A drone's battery lies on a flat plate, held down by two straps. A stop at each end keeps it from sliding fore and aft. Design that stop, the same piece for both ends.

- Pack: 170 mm wide, 240 mm long, 6.1 kg, in a thin plastic case. It needs about 1 mm of play at each end.
- Plate: 3 mm thick, reaching 12 mm past the pack at each end and 104 mm wide there. It can be drilled.
- The pack comes in from the rear, over the rear stop. With its front edge down, its rear edge can be lifted by 10 mm at most before it meets the body above.
- Load: 3 g along the machine, 180 N.
- Wet with spray, changed dozens of times a day.
- Two on each machine, 600 a year.

The height is the one size that needs care. The stop must catch the pack, yet the pack has to tip over it with less than 10 mm of lift. At 6 mm it can, with a few millimetres left.

A plain bar is enough: 90 mm long, 10 mm wide, 6 mm high. It fits the 11 mm that the play leaves on the plate. Its face spreads 180 N over 90 x 6 = 540 mm², or 0.33 MPa, which doesn't mark the case.

I saw it from acetal strip. The pack slides over it easily, it takes up little water, and it has no hard edge to cut the case.

Two M4 threads go right through, 72 mm apart. The screws come from under the plate, so no head stands in the pack's way, and each takes 90 N sideways.

CAD program (FreeCAD, mm):

```python
"""Battery stop."""

import FreeCAD as App
import Part
from FreeCAD import Vector

BATTERY_STOP = (90, 10, 6)
BATTERY_STOP_X = (-36, 36)


def bores(places, diameter, depth):
    """Cutters for holes that go down from each place."""
    return [Part.makeCylinder(diameter / 2, depth, Vector(*p), Vector(0, 0, -1)) for p in places]


length, width, height = BATTERY_STOP
stop = Part.makeBox(length, width, height, Vector(-length / 2, -width / 2, 0))
stop = stop.cut(bores([(x, 0, height) for x in BATTERY_STOP_X], 4, height))

result = stop
Part.show(result)
```
